People lift a full microplate rack, 65 N, by one folding handle at its top. With the pivot axis as datum, the handle turns between two lugs whose inner faces are 162 mm apart, on 5 mm bushes that leave 4 mm between lug and rim; the supporting bracket's top face is 5 mm below the axis, the lugs' tops are 11 mm above it, and the shaft through which plates are loaded from above ends 33.2 mm behind it. It must fold to the rear clear of that shaft and stand up for a bare or gloved hand, is wiped with 70% ethanol, and is needed 400 times a year.

A strip bent to a U is the least material that spans the rack and folds flat. It is laser-cut from 3 mm 304, 10 mm wide, with its corners rolled to a 24 mm inner radius, then tumbled and electropolished so that its edges suit a hand.

Taken as a simple beam with the load in the middle, the bar sees 65 × 158 / 4 / 15 = 171 MPa, below the roughly 205 MPa at which 304 yields. Strip of 2.5 mm would see 246 MPa and stay bent.

The bar lies 54 mm from the pivots. Raised, it leaves 41 mm for fingers above the lugs; folded, it lies well behind the shaft.

The ends are rounded to 5 mm about the pivots. Square corners would reach 7 mm and strike the bracket 5 mm below. Folded, the legs rest on that bracket by their edges. The 5.3 mm holes turn freely on the bushes, and each leg has 0.5 mm to its lug.

The model, in build123d:

```python
"""Handle."""

from build123d import *

BRACKET_X = 87
LUG_T = 6
HANDLE_W = 10
HANDLE_T = 3
HANDLE_REACH = 54
BUSH_D = 5
SIDE = Plane.YZ
CUT = Mode.SUBTRACT


def boss(plane, d, start, end, at=((0, 0),), mode=Mode.ADD):
    """Cylinders at points of a plane, between two heights over it."""
    with BuildSketch(plane.offset(start)) as circles:
        with Locations(*at):
            Circle(d / 2)
    extrude(circles.sketch, end - start, dir=plane.z_dir, mode=mode)


def holes(plane, d, start, end, at=((0, 0),)):
    boss(plane, d, start, end, at, CUT)


def symmetric(*half):
    """The corners of a right half, followed by those of the left."""
    return [*half, *[(-x, *rest) for x, *rest in reversed(half)]]


def strip(thickness, radius, *path):
    """The section of bent sheet about its middle line, in the open sketch."""
    with BuildSketch() as section:
        with BuildLine():
            FilletPolyline(*path, radius=radius + thickness / 2)
        trace(line_width=thickness)
    add(section.sketch)


x = BRACKET_X - LUG_T - 0.5 - HANDLE_T / 2
with BuildPart() as handle:
    with BuildSketch():
        strip(HANDLE_T, 8 * HANDLE_T, *symmetric((x, -HANDLE_W / 2), (x, HANDLE_REACH)))
    extrude(amount=HANDLE_W / 2, both=True)
    with BuildSketch(SIDE), Locations((HANDLE_REACH, 0)):  # round ends about the pivots
        SlotCenterToCenter(2 * HANDLE_REACH, HANDLE_W)
    extrude(amount=BRACKET_X, both=True, mode=Mode.INTERSECT)
    holes(SIDE, BUSH_D + 0.3, -BRACKET_X, BRACKET_X)

result = handle.part
```
